- Front of a wooden drawer that carries 5 kg; 800 a year.
- Opening: 212 wide, 112 high. The drawer needs 1.5 mm of play across and 2 in height.
- The box behind has 9 mm sides, flush with the front's ends, standing on a 6 mm bottom.
- Shut, it stands 5 proud of the case. Its inside then meets a stop block, 120 wide, that hangs 8 below the board above, with its face 15 behind the case's front edge.
- The drawer may be slammed at 0.5 m/s, about 0.73 J.
- The pull has two posts at 100 centres in 5 mm holes, and a plate nailed midway between them. Its handle hangs 30 below the posts and rests on a nailed stud 26.25 below their line.
- Pull: 150 N.

The stop and the 5 mm of proudness make the front 20 mm thick; the play makes it 210.5 x 110. It is sawn from cedar and routed.

Both ends are rebated 13 mm from the rear and 9 wide, and the lower edge 6 high, so that a 7 mm lip covers the ends of sides and bottom. The sides then overlap the front by 13 mm, enough for glue and for pegs along the middle. Pegs matter here because the front's end grain holds glue poorly.

The stop touches the uppermost 6 mm. If a slam is taken up in 1 mm, it peaks near 1.5 kN, or 2 MPa on 120 x 6 mm.

The post holes lie 61 mm up, 6 above the middle, and are drilled in one set-up so that their centres hold. Two 1 mm pilots take the plate's nail and the stud. The face edges are bevelled 2 mm.

The part in OpenSCAD (millimetres):

```openscad
// Drawer front. Its face is y = 0; rebated for the sides and the bottom.

$fn = 96;
eps = 0.01;

CELL_W = 212;
TALL_H = 112;

function spaced(count, pitch, middle = 0) =
    [for (i = [0 : count - 1]) middle + (i - (count - 1) / 2) * pitch];

// room for a year's swelling and the saw's scatter
SIDE_PLAY = 1.5;
TOP_PLAY = 2;
BEVEL = 2;
// rebated front, board walls and a plywood bottom
FRONT_T = 20;
REBATE = 13;
WALL_T = 9;
PLY_T = 6;
DRAWER_W = CELL_W - SIDE_PLAY;
PULL_RISE = 6;
// trade pull: posts at 76 to 102 centres in 5 holes
POST_PITCH = 100;
POST_HOLE = 5;
BAIL_DROP = 30;
BAIL_BAR = 7.5;
STUD_DROP = BAIL_DROP - BAIL_BAR / 2;
PILOT_D = 1;
PILOT_DEEP = 8;

function wall_height(cell_h) = cell_h - TOP_PLAY - PLY_T;

function pull_height(cell_h) = (cell_h - TOP_PLAY) / 2 + PULL_RISE;

// For the backplate's nail and the strike stud.
function front_pilots(cell_h) =
    [for (drop = [0, STUD_DROP]) [0, pull_height(cell_h) - drop]];

cell_h = TALL_H;

module rebated() {
    width = DRAWER_W - 2 * WALL_T;
    translate([-width / 2, FRONT_T - REBATE - eps, PLY_T])
        cube([width, REBATE + eps, wall_height(cell_h)]);
}

module bevelled_board() {
    thick = FRONT_T - REBATE;
    height = cell_h - TOP_PLAY;
    hull() {
        translate([-DRAWER_W / 2 + BEVEL, 0, BEVEL])
            cube([DRAWER_W - 2 * BEVEL, thick, height - 2 * BEVEL]);
        translate([-DRAWER_W / 2, BEVEL, 0])
            cube([DRAWER_W, thick - BEVEL, height]);
    }
}

// Bored from the face at [x, z].
module bore(at, d, deep) {
    translate([at[0], -eps, at[1]])
        rotate([-90, 0, 0])
            cylinder(d = d, h = deep + eps);
}

module front() {
    difference() {
        union() {
            bevelled_board();
            rebated();
        }
        for (x = spaced(2, POST_PITCH))
            bore([x, pull_height(cell_h)], POST_HOLE, FRONT_T + eps);
        for (at = front_pilots(cell_h))
            bore(at, PILOT_D, PILOT_DEEP);
    }
}

front();
```
